Eight motor leads leave the rear face of a servo motor in a braided sleeve, 8 mm outside, whose end is spread to 10.2 mm. This part traps that end and presses it, with a rubber bush, into a 10.4 mm seat centred 26 mm from the motor's axis; the bundle must stand an 80 N pull. Two M2.5 threads lie at 25 mm radius, 19° either side of the leads. A resolver of 43 mm diameter sits on the same rear face, centred on the axis, and must touch nothing but that face, into which a recess up to 2.5 mm deep may be cut. The case's flat side is 31.4 mm from the axis, 15° round from the leads. About 3,000 a year, at up to 115 °C.

The part is a flat clamp, so I cut it by laser from 2 mm S355 sheet, holes and all; even the 2.9 mm holes are wider than the sheet is thick. At this number a stamping die has little to save.

The eye is 8.1 mm: the sleeve slides through, but its 10.2 mm spread end can't follow. The ring round the eye is 11 mm across, which reaches past the 10.4 mm seat all round and still stays inside the case's flat side. Straight flanks join it to two ears of 6.4 mm with 2.9 mm holes.

The ring reaches in to 20.5 mm from the axis, so the resolver's rim laps it by 1 mm. In a recess 2.3 mm deep the plate lies 0.3 mm under the face and the resolver never rests on it. The price is that the resolver comes off first when the leads need work.

The plate is tumbled, so that the eye's edge doesn't cut the braid, and then zinc-plated.

The part in CadQuery (millimetres):

```python
"""Lead retainer."""

from math import acos, atan2, cos, degrees, dist, radians, sin
import cadquery as cq

M2_5_CLEAR = 2.9
LEAD_ANGLE = 195
LEAD_R = 26
RETAINER_T = 2
RETAINER_D = 11
RETAINER_EYE = 8.1
RETAINER_EAR = 6.4
RETAINER_R = 25
RETAINER_ANGLES = (LEAD_ANGLE - 19, LEAD_ANGLE + 19)


def polar(radius, angle, centre=(0, 0)):
    return centre[0] + radius * cos(radians(angle)), centre[1] + radius * sin(radians(angle))


def retainer_outline():
    """Straight flanks round the eye and both ears, as the retainer lies in the motor's rear face; the origin is on the motor's axis."""
    eye, eye_r = polar(LEAD_R, LEAD_ANGLE), RETAINER_D / 2
    ear_1, ear_2 = (polar(RETAINER_R, a) for a in RETAINER_ANGLES)
    ear_r = RETAINER_EAR / 2

    # The ears lie symmetrically about the lead's direction
    toward_2 = degrees(atan2(ear_2[1] - eye[1], ear_2[0] - eye[0]))
    toward_1 = 2 * LEAD_ANGLE - toward_2
    spread = degrees(acos((eye_r - ear_r) / dist(eye, ear_2)))

    # The inner flanks meet in a corner just outside the eye's circle
    inward = LEAD_ANGLE + 180
    corner = polar(eye_r / cos(radians(toward_2 + spread - inward)), inward, eye)

    return (
        cq.Workplane("XY")
        .moveTo(*corner)
        .lineTo(*polar(ear_r, toward_1 - spread, ear_1))
        .threePointArc(polar(ear_r, toward_1, ear_1), polar(ear_r, toward_1 + spread, ear_1))
        .lineTo(*polar(eye_r, toward_1 + spread, eye))
        .threePointArc(polar(eye_r, LEAD_ANGLE, eye), polar(eye_r, toward_2 - spread, eye))
        .lineTo(*polar(ear_r, toward_2 - spread, ear_2))
        .threePointArc(polar(ear_r, toward_2, ear_2), polar(ear_r, toward_2 + spread, ear_2))
        .close()
    )


retainer = (
    retainer_outline()
    .extrude(RETAINER_T)
    .faces(">Z")
    .workplane(origin=(0, 0, 0))
    .pushPoints([polar(LEAD_R, LEAD_ANGLE)])
    .hole(RETAINER_EYE)
    .pushPoints([polar(RETAINER_R, a) for a in RETAINER_ANGLES])
    .hole(M2_5_CLEAR)
)

result = retainer
```
